The rotor of a ten-pole servo motor needs a core, 70 mm long, that carries the magnets and passes their flux from pole to pole. If it is built of sheets, count on about 200 to a motor and two million a year.

The shaft's seat is knurled, 24.08 js7. Two rows of ten magnets stand round the core, each magnet an arc of 30° with an inner radius of 29; they are bonded on and need something to place them. Peak torque is 30 N m at up to 3000 rpm.

Weight matters, since the motor rides on a robot arm, and so does cost. The stator's 0.35 mm sheets of electrical steel are punched with a 68 mm bore, and the discs from it are scrap at present.

The stator's scrap disc is wide enough: this sheet is 59.6 across, in 68. So it is stamped in the same die, from the same 0.35 mm M270-35A, and costs almost no material.

The rim is 58 across, to suit the magnets. Between each two of them stands a rib 2.8 wide and 0.8 high. The gap there is 6° at radius 29, or 3.0 mm, so the magnets are placed with 0.2 mm of play.

Flux only needs the outer ring, which is 5 mm thick. Inside it, five windows take out the iron between radius 15 and 24, about 0.5 kg over the stack. Five spokes 3 mm wide remain. At 30 N m each takes 30 / 0.0195 / 5 = 308 N at its middle, which bends a spoke 70 mm deep in the stack to about 13 MPa.

The bore is 24 js10, as close as the die holds it. On the knurl that is 0.03 to 0.13 mm tight.

The part in CadQuery (millimetres):

```python
"""Rotor lamination."""

import cadquery as cq

SHEET = 0.35
POLES = 10
CORE_D = 58
CORE_BORE = 24
CORE_RIB_W, CORE_RIB_H = 2.8, 0.8
CORE_WINDOWS, CORE_HUB_D, CORE_RIM_D, CORE_SPOKE = 5, 30, 48, 3


def rotor_outline():
    """The core's rim, with a rib between each two magnets."""
    ribs = (
        cq.Workplane("XY")
        .polarArray(CORE_D / 2, 0, 360, POLES)
        .box(2 * CORE_RIB_H, CORE_RIB_W, SHEET, centered=(True, True, False))
        .edges("|Z")
        .fillet(0.3)
    )
    return cq.Workplane("XY").circle(CORE_D / 2).extrude(SHEET).union(ribs)


def rotor_windows():
    spokes = (
        cq.Workplane("XY")
        .polarArray(CORE_RIM_D / 2, 0, 360, CORE_WINDOWS)
        .box(CORE_RIM_D, CORE_SPOKE, SHEET, centered=(True, True, False))
    )
    return (
        cq.Workplane("XY")
        .circle(CORE_RIM_D / 2)
        .circle(CORE_HUB_D / 2)
        .extrude(SHEET)
        .cut(spokes)
        .edges("|Z")
        .fillet(2)
    )


bore = cq.Workplane("XY").circle(CORE_BORE / 2).extrude(SHEET)

result = rotor_outline().cut(rotor_windows()).cut(bore)
```
